Underside of a small air housing worn on the wrist. Datum: centre of the underside, x across, y ahead, z up, in mm.

- Cover: 77 × 45 outside, wall 1.8. Bosses for 2.2 tapping screws (heads 4.2) end at z = 3.6, at (±14.5, 14) and (±30.5, −16.5).
- Tubes of 6 leave at z = 8: ahead at x = ±8.5 and ±25.5, behind at x = 23.5. A 6.5 hose leaves behind at x = −23.5 and must be gripped. The cover's notches for them, 6.6 wide and 5.8 for the hose, are open below.
- An air distributor, 60 × 8, centred at (0, −7.5) with its underside at z = 3.5, must not move. The cover holds it down by an ear at each end, 3 long, with its underside at z = 6.6.
- Below: a 2 mm fabric tab with oval holes, 6.4 × 3.2, at (±5, −15), then a 1.1 mm plate with slots of 5.2 × 2.2, countersunk from below to 6.6 × 3.6, 0.8 deep.
- 100 N on the cover may land at (±17, −1.7), z = 6.5.
- 20,000 a year.

One ABS moulding can close the housing, locate the distributor and hang on the tab, so I make it a 1.8 mm floor with everything standing on it. The floor fits inside the cover's wall with 0.25 mm of play.

Under each tube a piece of wall rises into the cover's notch and ends in a saddle. The tube saddles are cut to 6.6 mm, the hose's to 5.8 mm, so closing the housing squeezes the hose.

Two cradles at x = ±17, 1.3 mm thick, hold the distributor with 0.05 mm of play on each side, and a stop stands at each of its ends. The cradles' front jaws reach z = 6.5, where the cover's load lands, and carry it straight to the floor.

The screws enter from below through 7 mm towers that meet the bosses; their heads sink into 2.1 mm counterbores. Two studs on the underside pass the tab and are staked into the plate, flush with its lower face.

CAD program (CadQuery, mm):

```python
"""Box base. Closes the cover from below, and the notches under the tubes."""

import math
import cadquery as cq

FABRIC = 2
POST, SHANK = (6, 3), (5, 2)  # a stud: its shoulder in the fabric, and its shank in the foot
PINCH = 0.7  # a foot squeezes the fabric by so much, until it meets the shoulder
STAKE_SINK = 0.8  # the head that is melted into the foot's countersink
FOOT_T = 1.1  # the studs' foot is the plate under the tab
DRAFT = 1
TUBE_D = 6
BOX_WALL = 1.8
BOX_HALF = [(35.3, -22.3, 4), (40.3, -1, 70), (35, 17.6, 8), (0, 23, 45)]  # corners and their radii
PORT_Z = 8
FRONT_PORTS = {"Little": -25.5, "Ring": -8.5, "Middle": 8.5, "Index": 25.5}
REAR_PORT = 23.5
BOX_SCREWS = [(side * x, y) for x, y in ((14.5, 14), (30.5, -16.5)) for side in (-1, 1)]
SCREW_D = 2.2
SCREW_HEAD = (4.2, 1.8)
SCREW_SEAT, TOWER_H = 2.1, 3.6
KEEPER_Y = -15  # the plate on the box's studs, under the tab
BOX_STUDS = (-5, 5)
BOX_PLAY = 0.25
HOSE_GRIP_D = 5.8  # base and cover squeeze the hose in its port
GALLERY = (60, 8, 9)  # the distributor's chamber, outside
GALLERY_Y = -7.5
CRADLE_X, CRADLE_T, CRADLE_PLAY = 17, 1.3, 0.05  # the ribs in which it lies fast
CRADLE_JAW = 3
CRADLE_TOP = 6.5


def eased(corners):
    """Corners (x, y, radius), each radius cut down to what its two sides have room for."""
    spots = [cq.Vector(x, y) for x, y, _ in corners]
    halves = [math.tan((b - a).getAngle(c - b) / 2) for a, b, c in zip(spots[-1:] + spots, spots, spots[1:] + spots[:1])]
    wants = [radius * half for (*_, radius), half in zip(corners, halves)]
    shares = [min(1, 0.96 * (b - a).Length / (u + v)) for a, b, u, v in zip(spots, spots[1:] + spots[:1], wants, wants[1:] + wants[:1])]
    return [(p.x, p.y, want * min(shares[k - 1], shares[k]) / half) for k, (p, want, half) in enumerate(zip(spots, wants, halves))]


def mirrored(half):
    """A polygon's right half, and its left."""
    return half + [(-x, *rest) for x, *rest in reversed(half) if x]


def box_level(inset, z):
    """The box's outline at this height, so far inside its foot."""
    corners = eased(mirrored(BOX_HALF))
    spots, arcs = [cq.Vector(x, y) for x, y, _ in corners], []
    for a, b, c, (*_, radius) in zip(spots[-1:] + spots, spots, spots[1:] + spots[:1], corners):
        back, on = (a - b).normalized(), (c - b).normalized()
        inward, half = (back + on).normalized(), back.getAngle(on) / 2
        p, r = b + inward * (inset / math.sin(half)), radius - inset
        arcs.append((p + back * (r / math.tan(half)), p + inward * (r / math.sin(half) - r), p + on * (r / math.tan(half))))
    level = cq.Workplane("XY", origin=(0, 0, z)).moveTo(arcs[0][0].x, arcs[0][0].y)
    for k, (start, middle, end) in enumerate(arcs):
        if k:
            level = level.lineTo(start.x, start.y)
        level = level.threePointArc((middle.x, middle.y), (end.x, end.y))
    return level.close()


PORT_D = TUBE_D + 0.6
PORTS = [(x, 1, PORT_D) for x in FRONT_PORTS.values()] + [(-REAR_PORT, -1, HOSE_GRIP_D), (REAR_PORT, -1, PORT_D)]  # x, front or rear, diameter
BOX_LEAN = 0.3  # the draft of the box's walls

# the box's wall, of which the base has the pieces under the tubes
outside = cq.Solid.makeLoft([box_level(0, 0).val(), box_level(BOX_LEAN / 2, PORT_Z - 1.5).val()], True)
inside = cq.Solid.makeLoft([box_level(BOX_WALL + 0.4, BOX_WALL).val(), box_level(BOX_WALL, PORT_Z - 1.5).val()], True)
wall = cq.Workplane(obj=outside).cut(cq.Workplane(obj=inside))

piece = box_level(BOX_WALL + BOX_PLAY, 0).extrude(BOX_WALL)
for x, side, diameter in PORTS:
    half = diameter / 2 - BOX_PLAY
    notch = (
        cq.Workplane("XZ", origin=(x, side * (15 if abs(x) > CRADLE_X and side > 0 else 17.5), 0))
        .polyline(mirrored([(half + 0.2, -1), (half, PORT_Z + half)]))
        .close()
        .extrude(-side * 10)
    )
    tube = cq.Workplane("XZ", origin=(x, 0, PORT_Z)).circle(diameter / 2).extrude(-side * 30)
    piece = piece.union(wall.intersect(notch).cut(tube))

# screw towers
towers = (
    cq.Workplane("XY", origin=(0, 0, BOX_WALL))
    .pushPoints(BOX_SCREWS)
    .circle(SCREW_HEAD[0] / 2 + 1.4)
    .extrude(TOWER_H - BOX_WALL, taper=DRAFT)
)
seats = cq.Workplane("XY").pushPoints(BOX_SCREWS).circle(SCREW_HEAD[0] / 2 + 0.2).extrude(SCREW_SEAT)
holes = cq.Workplane("XY").pushPoints(BOX_SCREWS).circle(SCREW_D / 2 + 0.15).extrude(2 * TOWER_H)
piece = piece.union(towers).cut(seats).cut(holes)

# two cradles for the distributor, and a stop at each of its ends
cradles = (
    cq.Workplane("XY", origin=(0, GALLERY_Y, BOX_WALL))
    .pushPoints([(-CRADLE_X, 0), (CRADLE_X, 0)])
    .rect(CRADLE_T, GALLERY[1] + 2 * CRADLE_JAW)
    .extrude(CRADLE_TOP - BOX_WALL, taper=DRAFT)
)
stop_x = (GALLERY[0] + BOX_PLAY + CRADLE_T) / 2
stops = (
    cq.Workplane("XY", origin=(0, GALLERY_Y, BOX_WALL))
    .pushPoints([(-stop_x, 0), (stop_x, 0)])
    .rect(CRADLE_T, GALLERY[1] - 2)
    .extrude(CRADLE_TOP - BOX_WALL, taper=DRAFT)
)

# the cradles' notch, with a lead-in
floor = PORT_Z - GALLERY[2] / 2
half = GALLERY[1] / 2 + CRADLE_PLAY
bed = (
    cq.Workplane("YZ", origin=(0, GALLERY_Y, 0))
    .polyline(mirrored([(half - 0.05, floor), (half, CRADLE_TOP - 0.6), (half + 0.6, CRADLE_TOP + 0.1)]))
    .close()
    .extrude(GALLERY[0] / 2, both=True)
)
piece = piece.union(cradles.cut(bed)).union(stops)

# studs under z = 0, through the fabric and a foot, as staked with a hot tip
grip = FABRIC - PINCH
spots = [(x, KEEPER_Y) for x in BOX_STUDS]
posts = cq.Workplane("XY", origin=(0, 0, 0.1)).pushPoints(spots).slot2D(*POST).extrude(-grip - 0.1, taper=DRAFT)
shanks = cq.Workplane("XY", origin=(0, 0, -grip)).pushPoints(spots).slot2D(*SHANK).extrude(STAKE_SINK - FOOT_T)
heads = (
    cq.Workplane("XY", origin=(0, 0, -grip - FOOT_T))
    .pushPoints(spots)
    .slot2D(*(size + 2 * STAKE_SINK for size in SHANK))
    .extrude(STAKE_SINK, taper=45)
)

result = piece.union(posts).union(shanks).union(heads)
```
